We need the upper plate of a manipulator's base; there are two arms on the submersible and we build one boat a year. The yaw hinge is the datum, x ahead, y to the left.

A bush of 25 mm outside diameter is pressed in at the hinge. The yaw cylinder's anchor pin, 20 mm, is pressed in at (−363, 38). An angle sensor sits on top over the hinge, held by two M5 screws at x = ±26. Below, a web joins the plate to the base's foot, from x = −385 to −135 and y = −56 to −16.

The plate takes half of the cylinder's 41 kN, between pin and hinge. On top of that the loaded arm pushes the hinge with up to 18 kN, as far as 60° to either side. All of it is in seawater.

The outline is drawn tight round what the plate has to hold: 42 mm radius at the hinge, 34 mm at the anchor pin, and two 14 mm corners that bring the edge out over the web. It is cut from 12 mm titanium grade 2 plate and painted. The holes for pin and bush are reamed in line with the foot after welding, since both plates share them.

The hinge overhangs the web by 135 mm. A sideways push of 15.6 kN bends the plate there with 2.1 kN m. It is about 110 mm wide at that place, which gives 88 MPa, plus 16 MPa from the cylinder. At the bush the two loads add to at most 39 kN on 25 × 12 mm, or 129 MPa. Grade 2 yields at about 275 MPa.

CAD program (CadQuery, mm):

```python
"""Base top."""

import math
import cadquery as cq

SIDES = (-1, 1)
PLATE = 12
PIN_D = 20
BUSH_D = 25
YAW_ANCHOR = (-363, 38)
SENSOR_PITCH = 52


def belt(*circles):
    """The outline drawn tight round circles (x, y, r), taken anticlockwise."""
    runs = []
    for (ax, ay, ar), (bx, by, br) in zip(circles, (*circles[1:], circles[0])):
        dx, dy = bx - ax, by - ay
        out = math.atan2(dy, dx) - math.acos((ar - br) / math.hypot(dx, dy))
        c, s = math.cos(out), math.sin(out)
        runs.append(((ax + ar * c, ay + ar * s), (bx + br * c, by + br * s)))
    outline = cq.Workplane("XY").moveTo(*runs[0][0])
    for (_, end), (following, _) in zip(runs, (*runs[1:], runs[0])):
        outline = outline.lineTo(*end).tangentArcPoint(following, relative=False)
    return outline.close()


def sensor_holes(x):
    return [(x + side * SENSOR_PITCH / 2, 0) for side in SIDES]


result = (
    belt((0, 0, 42), (*YAW_ANCHOR, 34), (-385, -42, 14), (-130, -42, 14))
    .extrude(PLATE)
    .faces(">Z")
    .workplane(origin=(0, 0, PLATE))
    .pushPoints([(0, 0)])
    .hole(BUSH_D)
    .pushPoints([YAW_ANCHOR])
    .hole(PIN_D)
    .pushPoints(sensor_holes(0))
    .hole(5)
)
```
